Racks of 127.76 x 85.48 mm stand on a robot's deck in columns 135 mm apart and rows 96.5 mm apart, and a gripper has to find their tubes within a few tenths. Six of these pieces go on each deck, 900 a year, one along each side of every column of four racks, so that most serve racks on both sides; each rack, about 1 kg when full, must sit 3 mm above the deck and drop in easily by hand. Along the piece's centre line, counted from its middle, the deck offers M3 threads at 0, ±96.5 and ±193 mm, reached through the deck from above, and 3 mm pins that stand 4 mm proud at ±170 mm.

The rail sets where every tube stands, so it is milled from 6061 and anodised against wear.

It is 396.5 mm long, 15 mm wide and 11 mm high. A rib of 6.6 mm parts neighbouring columns, and stops of 10.5 mm part the rows. Together they form pockets of 128.4 x 86 mm, which leave a rack at most 0.32 mm of play a side. The top 2.6 mm of each pocket slopes out by 1.5 mm, so a rack needn't be aimed. Racks lie on 4.2 mm ledges, 3 mm high, which are notched for 22 mm at the middle of each pocket.

The five M3 screws go through the stops, where there is width for their sunk heads. One pin fits a 3.02 mm hole. The other fits a slot 5 mm long, so it only stops the rail from turning, and the pins' spacing needn't be exact.

CAD program (FreeCAD, mm):

```python
"""Rack rail. The racks lie on its ledges, between its stops; a chamfer round each pocket leads them in."""

import math

import FreeCAD as App
import Part
from FreeCAD import Vector

UP = Vector(0, 0, 1)
DOWN = Vector(0, 0, -1)
CLEAR = {2: 2.4, 2.5: 2.9, 3: 3.4, 4: 4.5, 5: 5.5}
LEAD_IN = 0.4
RUNNING = 0.04  # play on the diameter of a running fit
RACK_L = 128.4
RACK_W = 86
POCKET_R = 2.2
COLUMN_PITCH, ROW_PITCH = 135, 96.5
RAIL_L = 5 * ROW_PITCH - RACK_W
RAIL_W = 15
RAIL_H = 11
LEDGE_H = 3
RAIL_NOTCH = 22
RAIL_HOLES, RAIL_SINK, RAIL_LEAD, RAIL_LEAD_ANGLE = [i * ROW_PITCH for i in range(-2, 3)], 3.5, 2.6, 30
RAIL_PINS, DOWEL_D, PIN_DEPTH, PIN_SLOT = (-170, 170), 3, 5, (5, 3.05)  # a round hole at the rear and a slot at the front


def rod(spots, way, d, length):
    return [Part.makeCylinder(d / 2, length, spot, way) for spot in spots]


def drilled(spots, way, d, depth, mouth=0):
    """Holes, with a 90 degree countersink out to the diameter mouth."""
    holes = rod(spots, way, d, depth)
    if mouth:
        holes += [Part.makeCone(mouth / 2, d / 2, (mouth - d) / 2, spot, way) for spot in spots]
    return holes


def seat(spots, way, d, depth):
    """Bores that fit, with a lead-in."""
    return drilled(spots, way, d, depth, d + 2 * LEAD_IN)


def counterbored(spots, way, d, depth, sink):
    return drilled(spots, way, CLEAR[d], depth) + drilled(spots, way, 2 * d, sink)


def rounded_rectangle(centre, length, width, r):
    """A wire parallel to XY, with its corners rounded to r."""
    x, y = length / 2 - r, width / 2 - r
    corners = [(x, y), (-x, y), (-x, -y), (x, -y)]
    arcs = [
        Part.makeCircle(r, centre + Vector(cx, cy, 0), UP, 90 * i, 90 * i + 90)
        for i, (cx, cy) in enumerate(corners)
    ]
    edges = []
    for i, arc in enumerate(arcs):
        following = arcs[(i + 1) % 4]
        edges += [arc, Part.makeLine(arc.Vertexes[-1].Point, following.Vertexes[0].Point)]
    return Part.Wire(edges)


def prism(wire, height):
    return Part.Face(wire).extrude(Vector(0, 0, height))


def grid(column_pitch, z):
    """Two columns of four rows, centred on the rail."""
    return [
        Vector(i * column_pitch, j * ROW_PITCH, z)
        for i in (-0.5, 0.5)
        for j in (-1.5, -0.5, 0.5, 1.5)
    ]


def rack_pockets(z, grow=0):
    return [
        rounded_rectangle(spot, RACK_L + 2 * grow, RACK_W + 2 * grow, POCKET_R + grow)  # ANSI/SLAS 1
        for spot in grid(COLUMN_PITCH, z)
    ]


rib = COLUMN_PITCH - RACK_L
rail = prism(rounded_rectangle(Vector(0, 0, 0), RAIL_W, RAIL_L, 1), RAIL_H)
rail = rail.cut([prism(pocket, RAIL_H) for pocket in rack_pockets(LEDGE_H)])

lead_grow = RAIL_LEAD * math.tan(math.radians(RAIL_LEAD_ANGLE))
leads = [
    Part.makeLoft([low, high], True, True)
    for low, high in zip(rack_pockets(RAIL_H - RAIL_LEAD), rack_pockets(RAIL_H, lead_grow))
]
rail = rail.cut(leads)

notches = [
    prism(rounded_rectangle(spot, RAIL_W, RAIL_NOTCH, 3.2), RAIL_H)
    for spot in grid(rib + 2 + RAIL_W, 0)
]
rail = rail.cut(notches)

rail = rail.cut(counterbored([Vector(0, y, RAIL_H) for y in RAIL_HOLES], DOWN, 3, RAIL_H, RAIL_SINK))
rail = rail.cut(seat([Vector(0, RAIL_PINS[0], 0)], UP, DOWEL_D + RUNNING / 2, PIN_DEPTH))

# the second pin only keeps the rail from turning
slot_r = PIN_SLOT[1] / 2
slot_front = RAIL_PINS[1] + PIN_SLOT[0] / 2 - slot_r
slot_rear = RAIL_PINS[1] - PIN_SLOT[0] / 2 + slot_r
slot = Part.Wire([
    Part.makeCircle(slot_r, Vector(0, slot_front, 0), UP, 0, 180),
    Part.makeLine(Vector(-slot_r, slot_front, 0), Vector(-slot_r, slot_rear, 0)),
    Part.makeCircle(slot_r, Vector(0, slot_rear, 0), UP, 180, 360),
    Part.makeLine(Vector(slot_r, slot_rear, 0), Vector(slot_r, slot_front, 0)),
])
rail = rail.cut(prism(slot, PIN_DEPTH))

result = rail.removeSplitter()
Part.show(result)
```
